In each cheek of a floor robot an infrared sensor looks out for obstacles. It needs a holder that keeps its emitter from shining straight into its receiver. Two per robot, 100,000 a year.

Measured from the bore's inner seat, along its level axis, 9 mm above the floor:
- The bore is 7.0 across at the seat and opens outward by 0.5° a side. The holder is glued in from outside.
- The cheek cuts the bore aslant, about 6.2 from the seat at the bottom and 12.4 at the centre. Nothing may stand out of it.
- The sensor is 5.0 across and 3.6 long, enters from the seat end, and has two 1.4 lenses side by side, 1.3 each side of the axis. Its leads leave through the seat.
- The sensor must not see printed cards, up to 2 mm thick, lying on the floor just ahead.

Stray light is the whole problem, so the holder is black ABS, injection moulded, with a separate way for each lens. A wall about 1 mm thick parts the two from the sensor's face to the nose. Each way has a floor 0.8 mm below the axis. That sill ends the view about 8° under the level for the middle of each lens, and about 14° under it for the lens's top edge. The steeper line meets the top of a 2 mm card about 25 mm ahead of the sill, so the sensor looks over cards that lie nearer than that. A card farther out does come into view, so the level at which the robot reports an obstacle must be set above a white card's echo, and tried with one.

The outside is 6.9 mm at the seat and widens by 0.5° like the bore, leaving 0.05 mm a side for glue. The sensor's pocket is 5.1 mm across and 3.7 deep, with a shoulder in front that sets its depth.

The nose is cut at 60° to follow the cheek: 5.4 mm long at the bottom and 12 at the top, so it stays inside the skin. Both ways taper outward, so two core pins can pull straight.

The part in OpenSCAD (millimetres):

```openscad
// Sleeve. Black tube in a front port, with a way each for emitter and receiver; z points out of the port and the nose follows the cheek.

$fn = 96;
eps = 0.01;

PORT_D = 7;
SENSOR_D = 5;
SENSOR_L = 3.6;
GLUE_GAP = 0.1;
SLEEVE_L = 12;
SLEEVE_BORE = 4.4;
SLEEVE_CHIN = 5.4;
SLEEVE_NOSE = 60;
// a wall parts emitter and receiver, and a sill ends the view 8 degrees under the level from the middle of each lens, 14 from its top edge
SLEEVE_WALL = 1;
SLEEVE_SILL = 0.8;

r = PORT_D / 2;

// A round post or core pin that is d across at z0 and widens toward z1 by the draft.
module peg(z0, z1, d, draft = 0) {
    h = z1 - z0;
    translate([0, 0, z0])
        cylinder(h = h, r1 = d / 2, r2 = d / 2 + h * tan(draft));
}

// A rib of that plan at z0, which widens toward z1 by the draft.
module rib(x0, x1, y0, y1, z0, z1, draft) {
    w = x1 - x0;
    d = y1 - y0;
    h = z1 - z0;
    more = h * tan(draft);
    translate([(x0 + x1) / 2, (y0 + y1) / 2, z0])
        linear_extrude(height = h, scale = [1 + 2 * more / w, 1 + 2 * more / d])
            square([w, d], center = true);
}

// All that lies above the slope of the nose, which rises from the chin.
module nose_cut() {
    top = SLEEVE_CHIN + PORT_D * tan(SLEEVE_NOSE);
    rotate([90, 0, 90])
        linear_extrude(height = PORT_D + 2, center = true)
            polygon([
                [-r - 1, SLEEVE_CHIN - tan(SLEEVE_NOSE)],
                [r, top],
                [-r - 1, top]
            ]);
}

difference() {
    peg(0, SLEEVE_L, PORT_D - GLUE_GAP, 0.5);
    peg(-eps, SENSOR_L + 0.1, SENSOR_D + GLUE_GAP);
    for (s = [0, 1])
        mirror([s, 0, 0])
            intersection() {
                peg(SENSOR_L, SLEEVE_L + eps, SLEEVE_BORE, 0.5);
                rib(SLEEVE_WALL / 2 + 0.05, r, -SLEEVE_SILL, r, SENSOR_L, SLEEVE_L + eps, 0.5);
            }
    nose_cut();
}
```
